- This is the outer half of a track sprocket on a small robot; it drives the track through a window in each link.
- Datum: the joint face with the ABS inner half, z outward.
- Inner half: 23.4 mm across at the joint. It has a 13.65 mm recess 3.6 mm deep, and two opposite notches 2.2 mm wide and 2 mm deep, out to a radius of 9.4 mm, in line with a tooth.
- Motor coupling: a stub 6.8 mm over its corners comes through the centre and ends at z = -1.85. An M3 cap screw with a 9 mm washer holds the sprocket on it; the washer's seat is at z = -1.8.
- Track: knuckles 3.2 mm across, 7.7 mm pitch, twenty to a turn. The windows run from z = 13.7 to 17.2; a bridge crosses each 2.1 mm above the pin line.
- Worst load: 14 N at the teeth, 0.35 N m.
- 8,000 a year.

Joined at the waist, each sprocket half opens in a plain mould; in one piece, the space between the rings would need side slides. I mould this half in ABS so that it cements to its neighbour.

The 13.5 mm spigot centres it, and two dogs carry the torque if the cement fails: 0.35 N m at an 8 mm radius is 22 N on each.

The toothed ring is 2.2 mm thick and lies from z = 14.4 to 16.6, inside the windows. Midway between two pins the tips stand 1.9 mm above the pin line, 0.2 mm under the bridges. Ten spokes, one to every second tooth, taper from 3.1 mm at the hub to 2.2 mm at the ring's bore and run down to the joint as ribs.

The hub has two thin walls instead of one thick one, which would sink as it cools. Its 10.5 mm bore lets the washer in, and a 1.8 mm floor with a 7 mm hole passes the stub and forms the screw's seat.

The model, in build123d:

```python
"""Sprocket spider. The joint face lies at z = 16 here, so the brief's z is this one less 16."""

import math
from build123d import *

PITCH = 7.7
TEETH = 20
TOOTH_ANGLE = 360 / TEETH
PITCH_R = PITCH / 2 / math.sin(math.radians(TOOTH_ANGLE / 2))
LEAD = 0.3  # lead-in chamfers
DRAFT, SEAT_DRAFT = math.tan(math.radians(1)), math.tan(math.radians(0.6))
KNUCKLE_R = 1.6
HEX_CORNER_D = 6.8
SPROCKET_W = 32.6
RING_T = 2.2
SEAM_Z = 16
TIP_R, TOOTH_TIP_R, FLANK_ANGLE, SEAT_PLAY = 26.2, 0.9, 25, 0.1
WALL, ROOT_R = 1.8, 0.6
FLARE_R = 19.5
WAIST_R = 11.7
RING_BORE_D, HUB_D, HUB_BORE_D, HUB_WALL = 34.4, 21.6, 10.5, 1.5
SPOKES, SPOKE_ROOT, SPOKE_TIP = 10, 3.2, 1.6
STUD_R, STUD_D, STUD_H = 21.2, 1.3, 0.4
BEAD_R, BEAD_H = (18.2, 19.2), 0.4
SPIGOT_Z = 12.4
DOG_W = 2
DOG_H = 1.8
MOULD_FIT = 0.2
SPIGOT_D = HUB_BORE_D + 2 * HUB_WALL
SCREW_SEAT_Z = SPIGOT_Z + WALL
UP = (Align.CENTER, Align.CENTER, Align.MIN)


def polar(radius, angle):
    return radius * math.cos(math.radians(angle)), radius * math.sin(math.radians(angle))


def section(*points):
    """Half of a round piece, from (radius, z) corners; a third size rounds that corner."""
    with BuildSketch(Plane.XZ) as half:
        Polygon(*[p[:2] for p in points], align=None)
        for r, z, rounding in (p for p in points if len(p) == 3):
            fillet(half.vertices().sort_by_distance((r, z, 0))[0], rounding)
    return half.sketch


SEAT_R = KNUCKLE_R + SEAT_PLAY
SEAT_ANGLE = math.degrees(math.asin((SEAT_R + TOOTH_TIP_R + (TIP_R - TOOTH_TIP_R) * math.sin(math.radians(FLANK_ANGLE))) / PITCH_R)) - FLANK_ANGLE


def toothed_ring():
    """Round-tipped teeth with straight flanks, a knuckle's seat at the foot of each flank. One tooth lies on +x."""
    tip_centre, seat = Vector(TIP_R - TOOTH_TIP_R, 0), Vector(polar(PITCH_R, SEAT_ANGLE))
    normal = Vector(polar(1, 90 - FLANK_ANGLE))
    top, foot, root = tip_centre + normal * TOOTH_TIP_R, seat - normal * SEAT_R, Vector(polar(PITCH_R - SEAT_R, SEAT_ANGLE))
    with BuildSketch() as ring:
        with BuildLine():
            for k in range(TEETH):
                ahead = [p.rotate(Axis.Z, k * TOOTH_ANGLE) for p in (top, foot, root)]
                behind = [Vector(p.X, -p.Y).rotate(Axis.Z, k * TOOTH_ANGLE) for p in (top, foot, root)]
                RadiusArc(behind[2], behind[1], SEAT_R)
                Line(behind[1], behind[0])
                RadiusArc(behind[0], ahead[0], -TOOTH_TIP_R)
                Line(ahead[0], ahead[1])
                RadiusArc(ahead[1], ahead[2], SEAT_R)
                RadiusArc(ahead[2], behind[2].rotate(Axis.Z, TOOTH_ANGLE), SEAT_R - PITCH_R)
        make_face()
    return ring.sketch


back = SPROCKET_W - RING_T
crest, cored = SPROCKET_W - RING_T / 2, SPROCKET_W - WALL
lean, spigot_tip = SEAT_DRAFT * (crest - SEAM_Z), SPIGOT_D / 2 - DRAFT * (SEAM_Z - SPIGOT_Z)
root, stub = (HUB_D - HUB_WALL) / 2, (HEX_CORNER_D + MOULD_FIT) / 2
with BuildPart() as spider:
    for z, thinner in ((SEAM_Z, lean), (crest, 0), (SPROCKET_W, 0)):  # one spoke, tapered toward the ring and drafted
        with BuildSketch(Plane.XY.offset(z)):
            Polygon((root, thinner - SPOKE_ROOT / 2), (STUD_R, thinner - SPOKE_TIP / 2), (STUD_R, SPOKE_TIP / 2 - thinner), (root, SPOKE_ROOT / 2 - thinner), align=None)
    loft(ruled=True)
    with BuildSketch(Plane.XZ):  # its outer edge curves outward from the joint to the ring
        with BuildLine():
            Polyline((WAIST_R, SEAM_Z), (0, SEAM_Z), (0, SPROCKET_W), (FLARE_R, SPROCKET_W), (FLARE_R, back))
            TangentArc((WAIST_R, SEAM_Z), (FLARE_R, back), tangent=(DRAFT, 1))
        make_face()
    extrude(amount=SPOKE_ROOT, both=True, mode=Mode.INTERSECT)
    spoke = spider.part
    with PolarLocations(0, SPOKES):
        add(spoke)
    with BuildSketch(Plane.XY.offset(back)):
        add(toothed_ring())
        Circle(RING_BORE_D / 2, mode=Mode.SUBTRACT)
    extrude(amount=RING_T)
    revolve(section(  # double-walled hub with the spigot and the screw's seat
        (stub + LEAD, SPIGOT_Z), (spigot_tip - LEAD, SPIGOT_Z), (spigot_tip, SPIGOT_Z + LEAD), (SPIGOT_D / 2, SEAM_Z), (SPIGOT_D / 2 + lean, cored, ROOT_R),
        (HUB_D / 2 - HUB_WALL - lean, cored, ROOT_R), (HUB_D / 2 - HUB_WALL, SEAM_Z), (HUB_D / 2 - lean, SEAM_Z), (HUB_D / 2, crest), (HUB_D / 2, SPROCKET_W),
        (HUB_BORE_D / 2 + DRAFT * (SPROCKET_W - SCREW_SEAT_Z), SPROCKET_W), (HUB_BORE_D / 2, SCREW_SEAT_Z, ROOT_R), (stub, SCREW_SEAT_Z), (stub, SPIGOT_Z + LEAD)), Axis.Z)
    for way in (1, -1):  # dogs, on ribs between the hub's walls
        with BuildSketch(Plane.YZ.offset(way * (SPIGOT_D / 2 - LEAD))):
            Polygon((-DOG_W / 2 + DRAFT * DOG_H, SEAM_Z - DOG_H), (DOG_W / 2 - DRAFT * DOG_H, SEAM_Z - DOG_H), (DOG_W / 2, SEAM_Z), (DOG_W / 2 + lean, cored), (-DOG_W / 2 - lean, cored), (-DOG_W / 2, SEAM_Z), align=None)
        extrude(amount=way * (HUB_D / 2 - HUB_WALL - SPIGOT_D / 2 + LEAD))
    revolve(section((BEAD_R[0], SPROCKET_W), (BEAD_R[1], SPROCKET_W), (BEAD_R[1], SPROCKET_W + BEAD_H), (BEAD_R[0], SPROCKET_W + BEAD_H)), Axis.Z)
    with Locations((0, 0, back - STUD_H)):  # bolt heads on both faces
        with PolarLocations(STUD_R, TEETH):
            Cylinder(STUD_D / 2, RING_T + 2 * STUD_H, align=UP)

result = spider.part
```
